This plate holds the outer end of a link pin in a log grapple's jaw. Two per grapple, 300 a year.

Datum is the jaw's pivot, x toward the tip, z up, jaw open.
- The 50 mm link pin is at (112, -58). The link pulls with up to 98 kN at work, and 137 kN when a shock opens the cylinder's relief valve, shared equally with a second plate on its other side.
- A 120 mm cross tube passes at (150, 58) and a 73 mm one at (336, 0). Both are welded to the plate and take the load on to the tines.
- An 80 mm collar round the pin is welded to the plate's outer face.

The tines go on later and cover the pin's axis from outside. The pin must line up with the bores of three other plates. The jaw works in grit and bark.

Three round features need joining in one plane, so the outline is three arcs and their tangents: 55 mm radius round the pin, 72 round the large tube and 52 round the small one.

I cut it by laser from 12 mm wear steel of 450 HB, which stands the grit, and have it welded with preheat. The plate's share of the shock is 68.5 kN. That presses on the pin bore with 68,500 / (12 × 50) = 114 MPa. The 30 mm of plate on each side of the bore sees 95 MPa. The 55 mm radius also leaves 15 mm round the collar for its weld.

The tube holes have 0.3 mm of play for assembly. The pin hole is cut small and bored to 50 mm in line with the others after welding, but before the tines close off its axis.

The part in FreeCAD (millimetres):

```python
"""Link plate. The narrow jaw's outer plates carry only the link pins. Drawn flat: y here is the jaw's z, and z = 0 is the middle of the thickness."""

import FreeCAD as App
import Part
from FreeCAD import Vector
from math import asin, atan2, cos, hypot, pi, sin

BIG_TUBE_AT, SMALL_TUBE_AT = (150, 58), (336, 0)
LINK_PIN_AT = (112, -58)            # narrow jaw: link pins
LEVER_T = 12
FIT_UP = 0.3                                    # play of a tube or plate that is welded into another
BIG_TUBE_D = 120
SMALL_TUBE_D = 73
LEVER_EYE_R, LEVER_CROWN_R, LEVER_TAIL_R = 55, 72, 52
LEVER_D = 50


def outline(corners):
    """A face inside lines that run counter-clockwise round circles (x, y, r)."""
    lines = []
    for (x0, y0, r0), (x1, y1, r1) in zip(corners, corners[1:] + corners[:1]):
        way = atan2(y1 - y0, x1 - x0) - asin((r1 - r0) / hypot(x1 - x0, y1 - y0))
        lines.append((Vector(x0 + r0 * sin(way), y0 - r0 * cos(way), 0), Vector(x1 + r1 * sin(way), y1 - r1 * cos(way), 0), way))
    edges = []
    for (start, end, way), following, (x, y, r) in zip(lines, lines[1:] + lines[:1], corners[1:] + corners[:1]):
        edges.append(Part.LineSegment(start, end).toShape())
        halfway = way + (following[2] - way) % (2 * pi) / 2
        middle = Vector(x + r * sin(halfway), y - r * cos(halfway), 0)
        edges.append(Part.Arc(end, middle, following[0]).toShape())
    return Part.Face(Part.Wire(edges))


def tube_holes():
    return [(BIG_TUBE_AT, BIG_TUBE_D + FIT_UP), (SMALL_TUBE_AT, SMALL_TUBE_D + FIT_UP)]


def jaw_plate(corners, holes, thickness):
    plate = outline(corners).extrude(Vector(0, 0, thickness))
    plate.translate(Vector(0, 0, -thickness / 2))
    for (x, y), d in holes + tube_holes():
        plate = plate.cut(Part.makeCylinder(d / 2, thickness + 2, Vector(x, y, -thickness / 2 - 1)))
    return plate


eyes = [LINK_PIN_AT]
holes = [(LINK_PIN_AT, LEVER_D)]

corners = [*[(*at, LEVER_EYE_R) for at in eyes], (*SMALL_TUBE_AT, LEVER_TAIL_R), (*BIG_TUBE_AT, LEVER_CROWN_R)]

result = jaw_plate(corners, holes, LEVER_T)
Part.show(result)
```
